Each of the four arms of a small quadcopter, 2,000 a year in all, needs an end piece that holds a hanging motor and stiffens the thin plastic arm. Measured from the motor's axis and the arm's underside, the motor's 13 mm base sits 2.2 mm up with four M2 threads on a 9 mm circle and a shaft end that stands 1 mm proud and carries a 3.4 mm clip; the arm is 16.6 mm wide and 6.2 mm high, ends 10.5 mm out, and is hollow, 14.9 mm wide and 5.35 mm high, out to the propeller's duct wall at 32.25 mm, its roof rising from 19 mm on to about 11.4 mm at that wall, where two ribs under it bear on the end piece, and with a 5 mm boss at 15 mm that faces down 1.6 mm up and has an M2 thread. Three 1.3 mm wires must run from motor to wall, kept off the propeller below by a 0.8 mm cover, 12.4 mm wide, which the boss's screw holds with its top 0.6 mm up; the rotor turns at 475 Hz in hover, and a knock puts 50 N on the motor's axis.

Stiffness decides the material: a rotor at 475 Hz would shake a plastic arm, so the cap and a spar inside the arm are one aluminium casting. At 2,000 a year, die-casting A380 forms the hollow shape directly, and only the five screw holes are drilled.

The spar fills the arm with 0.12 mm for adhesive at its sides and under the level roof; past 19 mm the roof rises faster, to over 1 mm above the spar at the wall, where the arm's two ribs bear on it. It is an upturned trough with walls from 1 mm, which also takes the wires; the cover closes it toward the propeller. It deepens from 5.2 to about 10 mm toward the wall, as the bending grows. The worst section is at 22 mm: 1,100 N mm gives about 74 MPa, under half of A380's yield.

A cup fits over the arm's boss with 0.05 mm of play and places the cap. A 13.1 mm pocket centres the motor, with a relief for its shaft end. The metal over it is 4 mm thick, but sunk seats leave 2 mm under the screw heads, so M2 x 4 screws reach 2 mm into the motor and their heads end level with the cap's top.

The part in CadQuery (millimetres):

```python
"""Motor cap. The cap, drilled for the motor's screws and for its own."""

import math
import cadquery as cq

DRAFT = 0.6
SLOPE = math.tan(math.radians(DRAFT))
M2_CLEAR = 2.2
ROTOR_X = 50
BORE_R = 33
LIP_R = 4
WALL = 0.85
DUCT_SLOPE = math.tan(math.radians(0.65))  # the draft of the duct wall, which the spar's end follows
ARM_W = 16.6
ARM_LOW = 20
ARM_TOP = 26.2
ARM_END = 39.5
ARM_FOOT = 0.6  # the duct wall leans in by this much under each arm
CHANNEL_R = BORE_R - ARM_FOOT - 0.15  # the duct wall inside an arm
CAP_H, CAP_BACK, CAP_EDGE, CAP_NICK, CAP_NICK_X = ARM_TOP - ARM_LOW, ROTOR_X - ARM_END, 0.8, 1.6, 8.7
CAP_SEAT, CAP_SINK, CAP_SINK_D = 2.2, 4.2, 4  # motor seat and screw seats above the cap's underside
CAP_POCKET, CAP_RELIEF, CAP_WALL, CAP_FILLET, CORE_DRAFT = 13.1, 4.8, 1, 0.5, 4  # the pocket centres the motor
CORE_SLOPE = math.tan(math.radians(CORE_DRAFT))
GLUE = 0.12
LEAD_IN = 0.3
TONGUE_W, TONGUE_H, TONGUE_KNEE, TONGUE_R, TROUGH_END = ARM_W - 2 * (WALL + GLUE), CAP_H - WALL - GLUE, 19, 20, 6  # lengths from the motor's axis
PILOT_X = 15
PILOT_D = 5
PILOT_Z = 1.6
PILOT_PLAY = 0.05
COVER_TOP = 0.6
MOTOR_PCD = 9
MOTOR_SCREWS = [(MOTOR_PCD / 2 * math.cos(a), MOTOR_PCD / 2 * math.sin(a)) for a in map(math.radians, range(45, 360, 90))]


def cone(r1, r2, height, x=0, y=0, z=0):
    """An upright cone with the centre of its base at x, y, z."""
    return cq.Solid.makeCone(r1, r2, height, cq.Vector(x, y, z), cq.Vector(0, 0, 1))


def tongue(wall, draft, start):
    """A cap's tongue, which deepens toward the duct wall, or with a wall the trough under it."""
    top, r, end = TONGUE_H - wall, TONGUE_R + wall, BORE_R + 1
    knee, root = (-TONGUE_KNEE, top), (-end, top + r - math.sqrt(r**2 - (end - TONGUE_KNEE) ** 2))
    plan = (
        cq.Workplane("XY")
        .center(-start - end / 2, 0)
        .rect(end, TONGUE_W - 2 * wall)
        .extrude(2 * CAP_H, taper=draft)
    )
    return (
        cq.Workplane("XZ")
        .moveTo(-end, 0)
        .lineTo(-start, 0)
        .lineTo(-start, top)
        .lineTo(*knee)
        .tangentArcPoint(root, relative=False)
        .close()
        .extrude(ARM_W, both=True)
        .intersect(plan)
        .edges()
        .filter(lambda e: e.Center().z > top - 0.1 and 1 - end < e.Center().x < -start - 1 and abs(e.Center().y) > 1)
        .fillet(LIP_R - WALL - wall)
    )


def cap_hollow():
    """The pocket for the motor's base, the relief over its clip, and the trough for its wires, which pass the cup of the arm's boss."""
    trough, cup = tongue(CAP_WALL, CORE_DRAFT, TROUGH_END), PILOT_D / 2 + PILOT_PLAY + CAP_WALL
    passage = (
        cq.Workplane("XY")
        .center(-TROUGH_END, 0)
        .rect(TROUGH_END, MOTOR_PCD)
        .extrude(CAP_SEAT, taper=CORE_DRAFT)
    )
    relief = (
        cq.Workplane(obj=cone(CAP_RELIEF / 2, CAP_RELIEF / 2 - 0.2, 1.4, z=CAP_SEAT))
        .faces(">Z")
        .edges()
        .fillet(CAP_FILLET)
    )
    return (
        trough.faces(">X")
        .edges("not <Z")
        .fillet(CAP_FILLET)
        .cut(cone(cup, cup + CAP_H * CORE_SLOPE, CAP_H, x=-PILOT_X, z=COVER_TOP))
        .union(cone(CAP_POCKET / 2 + CAP_SEAT * CORE_SLOPE, CAP_POCKET / 2, CAP_SEAT))
        .union(cone(CAP_POCKET / 2 + LEAD_IN, CAP_POCKET / 2 - LEAD_IN, 2 * LEAD_IN))
        .union(passage)
        .union(relief)
    )


def cap_casting():
    """The round nose of an arm, which carries the motor. Its tongue is the arm's spar: it is bonded in up to the duct wall, and screwed to the arm's boss."""
    room, beam, socket = cap_hollow(), tongue(0, DRAFT, CAP_BACK - 1), PILOT_D / 2 + PILOT_PLAY
    nicks = (
        cq.Workplane("XY")
        .pushPoints([(-CAP_NICK_X, -ARM_W / 2), (-CAP_NICK_X, ARM_W / 2)])
        .rect(CAP_NICK, CAP_NICK + 0.2)
        .extrude(CAP_EDGE)
    )
    back = -CAP_BACK + GLUE / 2
    front = (
        cq.Workplane("XZ")
        .polyline([
            (back - CAP_H * SLOPE, -CAP_H),
            (ARM_W, -CAP_H),
            (ARM_W, 2 * CAP_H),
            (back + 2 * CAP_H * SLOPE, 2 * CAP_H),
        ])
        .close()
        .extrude(ARM_W, both=True)
    )
    cap = (
        cq.Workplane("XY")
        .center(-CAP_BACK, 0)
        .slot2D(2 * CAP_BACK + ARM_W, ARM_W)
        .extrude(CAP_H, taper=DRAFT)
        .faces(">Z")
        .edges()
        .fillet(LIP_R)
        .faces("<Z")
        .edges()
        .fillet(CAP_EDGE)
        .cut(nicks)
        .intersect(front)
        .union(beam)
        .intersect(cone(CHANNEL_R - GLUE, CHANNEL_R - GLUE - 2 * CAP_H * DUCT_SLOPE, 2 * CAP_H))
        .cut(room)
        .cut(cone(socket, socket + CAP_H * CORE_SLOPE, CAP_H, x=-PILOT_X, z=PILOT_Z))
    )
    for x, y in MOTOR_SCREWS:
        cap = cap.cut(cone(CAP_SINK_D / 2, CAP_SINK_D / 2 + CAP_H * CORE_SLOPE, CAP_H, x, y, CAP_SINK))
    return cap


casting = cap_casting()
holes = (
    cq.Workplane("XY")
    .pushPoints(MOTOR_SCREWS + [(-PILOT_X, 0)])
    .circle(M2_CLEAR / 2)
    .extrude(CAP_H)
)

result = casting.cut(holes)
```
